Main plate of a rocking truck that carries a saw's engine and blade shaft. Datum: rear axle centre, x forward, y left, z up, in mm.

- A 20 mm axle at the origin is welded in.
- The 15 kg engine stands at z = 66. Its foot bolts (M8) are at x = 129 and 291, y = 2 and 80, and it must slide 10.5 each way to tension the belt.
- Two bearing blocks hang from z = 61. Their M10 bolts are at x = 324 and 423.5, y = ±106.
- A belt, at y = 128 to 165, comes down through the plate to a 63.5 pulley below it, at y = 126 to 178, on a shaft at x = 371, z = 24.5.
- Guard plates are welded on at y = −130 and 190, from x = 295 to 447.
- The frame's sides are at y = ±114. Round seats of 49 diameter on them, at (138, 0), stop the truck at full depth.
- Front wheels, 102 in diameter, run underneath at (238, −12), between the skirts at y = ±61 to ±99.
- The blade mounting can kick upward with 500 N. Wet slurry; 800 a year.

One 5 mm blank of S355MC, the cold-forming grade, laser cut and bent, gives the engine, bearings and axle a common base. The rear part is a channel 222 mm wide, which leaves 3 mm to each frame side. Its skirts stiffen it and reach down round the axle. Curved notches in them land on the frame's round seats at full depth.

Ahead of the engine's front bolts the plate widens to a 320 mm nose with its front edge turned down. The skirts can't follow that step, so they end at a 6 mm relief and a neck 196 mm wide joins the two parts. The neck is the weak place and needs ribs welded underneath.

The engine slots are 9 x 30 mm, which gives M8 bolts the 21 mm of total travel. The belt passes through a notch 52 mm wide, open at the back of the nose. Every bend has a 5 mm inside radius, so one press-brake set-up serves. Two 9 mm holes in the left skirt take a lift stop.

CAD program (FreeCAD, mm):

```python
"""Deck."""

import FreeCAD as App
import Part
from FreeCAD import Vector

AXLE_BORE = 20.25
SOCKET_D = 49
CROSS_X = (-110, 138)
PLATE = 5
DECK_Z, DECK_Y, DECK_REAR, SKIRT_Z = 66, 111, -23, 12
NOSE_X, NOSE_Y, NOSE_Z = (295, 447), (-130, 190), 15
SHAFT_X = 371
BLOCK_Y = 106
BLOCK_BOLTS = (-47, 52.5)
HOOK_HOLES = [(78, 40), (102, 40)]
ENGINE_TRAVEL = 10.5  # each way: 14 of slack to lift the belt's ribs out of both pulleys, and 15 of take-up
CRANK_X = 228
FOOT_X = (-99, 63)
FOOT_Y = (2, 80)
PULLEY_L = 52
PULLEY_Y = 126

BLOCK_HOLES = [(SHAFT_X + x, s * BLOCK_Y) for s in (-1, 1) for x in BLOCK_BOLTS]
FEET = [(CRANK_X + x, y) for x in FOOT_X for y in FOOT_Y]

# middles of the bent edges, as fractions of the block's size
DECK_BENDS = [(0.5, 0, 1), (0.5, 1, 1)]
NOSE_BENDS = [(1, 0.5, 1)]


def bent(corner, size, bends, radius):
    """A block from its low corner, with the edges of the bend rounded."""
    block = Part.makeBox(*size, Vector(*corner))
    middles = [Vector(*(c + f * s for c, f, s in zip(corner, bend, size))) for bend in bends]
    edges = [e for e in block.Edges if any(e.CenterOfMass.isEqual(m, 0.01) for m in middles)]
    return block.makeFillet(radius, edges)


def round_across(shape, z, radius):
    """Round the edges that run across the deck at height z."""
    edges = [
        e for e in shape.Edges
        if abs(e.CenterOfMass.y) < 0.1 and abs(e.CenterOfMass.z - z) < 0.1
    ]
    return shape.makeFillet(radius, edges)


def slot(x, y, travel, radius):
    """A slot along X, down through the plate."""
    left, right = x - travel, x + travel
    wire = Part.Wire([
        Part.LineSegment(Vector(left, y - radius, DECK_Z), Vector(right, y - radius, DECK_Z)).toShape(),
        Part.Arc(
            Vector(right, y - radius, DECK_Z),
            Vector(right + radius, y, DECK_Z),
            Vector(right, y + radius, DECK_Z),
        ).toShape(),
        Part.LineSegment(Vector(right, y + radius, DECK_Z), Vector(left, y + radius, DECK_Z)).toShape(),
        Part.Arc(
            Vector(left, y + radius, DECK_Z),
            Vector(left - radius, y, DECK_Z),
            Vector(left, y - radius, DECK_Z),
        ).toShape(),
    ])
    return Part.Face(wire).extrude(Vector(0, 0, -PLATE))


mid, end = DECK_Z - PLATE / 2, NOSE_X[0] - 6
length, height = end - DECK_REAR, DECK_Z - DECK_REAR

deck = bent(
    (DECK_REAR, -DECK_Y, DECK_REAR), (length, 2 * DECK_Y, height), DECK_BENDS, 2 * PLATE
).cut(
    bent(
        (DECK_REAR, PLATE - DECK_Y, DECK_REAR),
        (length, 2 * (DECK_Y - PLATE), height - PLATE),
        DECK_BENDS,
        PLATE,
    )
)

outline = [
    (DECK_REAR, DECK_Z),
    (end, DECK_Z),
    (end, SKIRT_Z),
    (-DECK_REAR, SKIRT_Z),
    (-DECK_REAR, DECK_REAR),
    (DECK_REAR, DECK_REAR),
    (DECK_REAR, DECK_Z),
]
side = Part.Face(Part.makePolygon([Vector(x, DECK_Y, z) for x, z in outline])).extrude(
    Vector(0, -2 * DECK_Y, 0)
)
side = round_across(side, SKIRT_Z, 6)
side = round_across(side, DECK_REAR, 22)

across = Vector(0, -1, 0)
bores = [
    Part.makeCylinder(AXLE_BORE / 2, 2 * DECK_Y, Vector(0, DECK_Y, 0), across),
    # rests on the front sockets at full depth
    Part.makeCylinder(SOCKET_D / 2, 2 * DECK_Y, Vector(CROSS_X[1], DECK_Y, 0), across),
]
hooks = [Part.makeCylinder(9 / 2, PLATE, Vector(x, DECK_Y, z), across) for x, z in HOOK_HOLES]
deck = deck.common(side).cut(bores + hooks)

# neck between the bend reliefs
neck_width = 2 * DECK_Y - 26
neck = Part.makeBox(
    20, neck_width, PLATE, Vector(NOSE_X[0] - 10, -neck_width / 2, DECK_Z - PLATE)
)

nose_length, nose_width = NOSE_X[1] - NOSE_X[0], NOSE_Y[1] - NOSE_Y[0]
nose_corner = (NOSE_X[0], NOSE_Y[0], NOSE_Z)
nose = bent(
    nose_corner, (nose_length, nose_width, DECK_Z - NOSE_Z), NOSE_BENDS, 2 * PLATE
).cut(
    bent(
        nose_corner,
        (nose_length - PLATE, nose_width, DECK_Z - NOSE_Z - PLATE),
        NOSE_BENDS,
        PLATE,
    )
)

slots = [slot(x, y, ENGINE_TRAVEL, 9 / 2) for x, y in FEET]
bolts = [
    Part.makeCylinder(10.5 / 2, PLATE, Vector(x, y, DECK_Z - PLATE)) for x, y in BLOCK_HOLES
]
belt_opening = Part.makeBox(
    220, PULLEY_L, PLATE, Vector(NOSE_X[0] - 110, PULLEY_Y, DECK_Z - PLATE)
)
belt_opening = belt_opening.makeFillet(
    5, [e for e in belt_opening.Edges if abs(e.CenterOfMass.z - mid) < 0.1]
)

result = deck.fuse([neck, nose]).cut(slots + bolts + [belt_opening]).removeSplitter()
Part.show(result)
```
